- Guards two toothed belts along the side of a robot's forearm from spatter, dust and fingers.
- Datum: the nose axis on the forearm's machined edge face. u points to the nose end, v up, w outward.
- Edge to match, as arcs joined by tangents (u, v, radius): (−484, −76, 14), (−255, 30, 120), (−58, −98, hollow 50), (0, 0, 61), (−64, 128, hollow 80), (−280, −59, 120), (−476, 39, 22). The forearm's two back corners are squarer, and stand up to 4.4 mm outside this line.
- M5 threads at (−489, −80), (−487, 47), (−230, −78), (−230, 51), and three at radius 52 round the nose, at 0° and ±118°.
- Pulleys and a shaft end stand out to w 7, well inside the edge.
- It rides far out on the arm, so weight counts, and it gets knocked against work.
- 300 a year.

The cover has to be a dish, since the drive stands 7 mm beyond the joint. Its inside is 10 mm deep, which leaves 3 mm of air, and the crown is 4 mm thick.

A flat sheet would touch the shaft, and a pressed dish of this waisted outline needs a tool that 300 a year hardly repays. A sand casting needs only a simple pattern: the dish draws without a core. A356 keeps it light and takes knocks.

The outside slopes in at about 45° from a low upright rim to the crown, so it glances off work. The screws stand so near the edge that they come out on this slope. Their seats are therefore sunk flat, 10 mm across, with 5 mm of metal under each head and a thickened boss round it. Only the rim, about 7 mm wide, and those seats with their holes are machined; then it is painted.

The model, in CadQuery:

```python
"""Forearm cover, drawn in the forearm's frame: x = u + 880, y = -174 - w, z = v."""

import math
import cadquery as cq

CLEAR = {3: 3.4, 4: 4.5, 5: 5.5, 6: 6.6, 8: 9, 10: 11, 12: 13.5, 14: 15.5, 16: 18}  # ISO 273 medium, but for M16, which has 17.5 there


def polar(r, degrees, centre=(0, 0)):
    return (centre[0] + r * math.cos(math.radians(degrees)), centre[1] + r * math.sin(math.radians(degrees)))


def side(y):
    """The plane at y, seen from the near side: its x and y are the link's x and z."""
    return cq.Workplane("XZ", origin=(0, y, 0))


def tangents(rounds):
    """The straight from each round to the next."""
    lines = []
    for (x, y, r), (u, v, s) in zip(rounds, rounds[1:] + rounds[:1]):
        way = math.degrees(math.atan2(v - y, u - x) - math.acos((r - s) / math.hypot(u - x, v - y)))
        lines.append((polar(r, way, (x, y)), polar(s, way, (u, v))))
    return lines


def grown(rounds, by, least=3):
    """The outline moved outward; a round that would get smaller than least keeps that radius."""
    lines, moved = tangents(rounds), []
    for k, (x, y, r) in enumerate(rounds):
        a, b = ((cq.Vector(*p) - cq.Vector(x, y)) * (1 / r) for p in (lines[k - 1][1], lines[k][0]))
        s = max(r + by, least) if r > 0 else min(r + by, -least)
        centre = cq.Vector(x, y) + (a + b) * ((r + by - s) / (1 + a.dot(b)))
        moved.append((centre.x, centre.y, s))
    return moved


FOREARM = 880
FORE_BACK = 382
NOSE_D = 122
FORE_FACE = -174
FORE_CROWN = -188
FORE_TOP = 61
FORE_UNDER = -90
FORE_OUTLINE = [(FORE_BACK + 14, FORE_UNDER + 14, 14), (625, FORE_UNDER + 120, 120), (822, -98, -50), (FOREARM, 0, NOSE_D / 2), (816, 128, -80), (600, FORE_TOP - 120, 120), (FORE_BACK + 22, FORE_TOP - 22, 22)]
FORE_COVER_TAPS = [(391, -80), (393, 47), (650, -78), (650, 51), *(polar(52, a, (FOREARM, 0)) for a in (-118, 0, 118))]
FORE_COVER_GRIP, FORE_COVER_SINK = 5, 10


def outline(plane, rounds):
    lines = tangents(rounds)
    sketch = plane.moveTo(*lines[0][0])
    for k, (_, b) in enumerate(lines):
        sketch = sketch.lineTo(*b).tangentArcPoint(lines[(k + 1) % len(lines)][0], relative=False)
    return sketch.close()


def slab(plane, rounds, height, draft):
    """A cast body that narrows as it leaves the plane."""
    far = grown(rounds, -height * math.tan(math.radians(draft)), 1)
    return outline(outline(plane, rounds).workplane(offset=height), far).loft(ruled=True)


def forearm_cover_skin():
    rim = FORE_FACE - 4
    skin = slab(side(FORE_FACE + 2), FORE_OUTLINE, 6, draft=2)
    skin = skin.union(slab(side(rim), grown(FORE_OUTLINE, -2), rim - FORE_CROWN, draft=46))
    return skin.faces("<Y").edges().fillet(3)


def forearm_cover_room():
    dish = slab(side(FORE_FACE + 2), grown(FORE_OUTLINE, -5.5), FORE_FACE - FORE_CROWN - 2, draft=36)
    dish = dish.faces("<Y").edges().fillet(2)
    boss = (
        cq.Workplane("XY")
        .polyline([(0, FORE_CROWN), (10, FORE_CROWN), (7, FORE_FACE + 4), (0, FORE_FACE + 4)])
        .close()
        .revolve(360, (0, 0), (0, 1))
    )
    for x, z in FORE_COVER_TAPS:
        dish = dish.cut(boss.translate((x, 0, z)))
    return dish


cover = forearm_cover_skin().cut(forearm_cover_room())

# Takes off all that stands beyond the machined face.
cover = cover.cut(side(FORE_FACE).circle(1200).extrude(-60))

clearance = side(FORE_FACE).pushPoints(FORE_COVER_TAPS).circle(CLEAR[5] / 2).extrude(FORE_COVER_GRIP)
seats = side(FORE_FACE - FORE_COVER_GRIP).pushPoints(FORE_COVER_TAPS).circle(10 / 2).extrude(FORE_COVER_SINK)
cover = cover.cut(clearance).cut(seats)

result = cover
```
